- Three of these rollers sit in the rotor of a peristaltic pump. Each presses a silicone tube shut against an arched bed and rolls along it.
- Tube: 4.8 mm bore, 2.4 mm wall; 12.3 mm wide when flat. Lips on the bed keep it within a 20 mm width.
- Bed: radius 26.75 mm about the rotor's axis. The gap between roller and bed must be 3.75 mm.
- Axle: parallel to the rotor's axis at radius 17 mm, 5 mm thick in the middle.
- Bearings: two 684 (4 x 9 x 4 mm) on each axle, with 11 mm between them.
- Rotor discs: inner faces 20 mm apart. Bed lips, discs and bearings share one mid-plane.
- Load: the rotor turns at up to 400 rpm. A stiff tube takes 1.3 N m at low speed; on one roller 1,300 / 17 = 76 N tangentially.
- Spills, and wiping with 70% ethanol.
- 6,000 a year.

Bed, gap and axle settle the diameter: 26.75 - 3.75 - 17 = 6 mm radius, so 12 mm across.

A length of 19 mm leaves 0.5 mm to each disc. If the tube wanders to a lip, its shut bore ends 10 - 2.4 = 7.6 mm from the middle, still on the plain cylinder, which reaches 9.1 mm. The tube then overhangs the roller's end, so the rim has a 0.4 mm chamfer.

I turn it from stainless 304, which takes spills and ethanol. The outside and one bearing seat are cut in one chucking. A collet then holds the roller for the other seat.

The roller turns against the load, so the outer rings must be tight or they would creep. The seats are 8.995 mm, a press of 0.005 mm, and 4 mm deep, which puts the bearings 11 mm apart. The 7.8 mm bore between them leaves a 0.6 mm shoulder for each outer ring and clears the axle by 1.4 mm. The wall over the bearings is 1.5 mm.

CAD program (OpenSCAD, mm):

```openscad
// Roller.

$fn = 96;

ROLLER_D = 12;
ROLLER_L = 19;
ROLLER_EDGE = 0.4;
SMALL = [4, 9, 4];
ROLLER_BORE = 7.8;
NIP = 0.005;

eps = 0.01;

module body() {
    r = ROLLER_D / 2;
    h = ROLLER_L / 2;
    rotate_extrude()
        polygon([
            [0, -h],
            [r - ROLLER_EDGE, -h],
            [r, -h + ROLLER_EDGE],
            [r, h - ROLLER_EDGE],
            [r - ROLLER_EDGE, h],
            [0, h]
        ]);
}

module seat() {
    translate([0, 0, ROLLER_L / 2 - SMALL[2]])
        cylinder(d = SMALL[1] - NIP, h = SMALL[2] + eps);
}

difference() {
    body();
    cylinder(d = ROLLER_BORE, h = ROLLER_L + 2 * eps, center = true);
    seat();
    mirror([0, 0, 1]) seat();
}
```
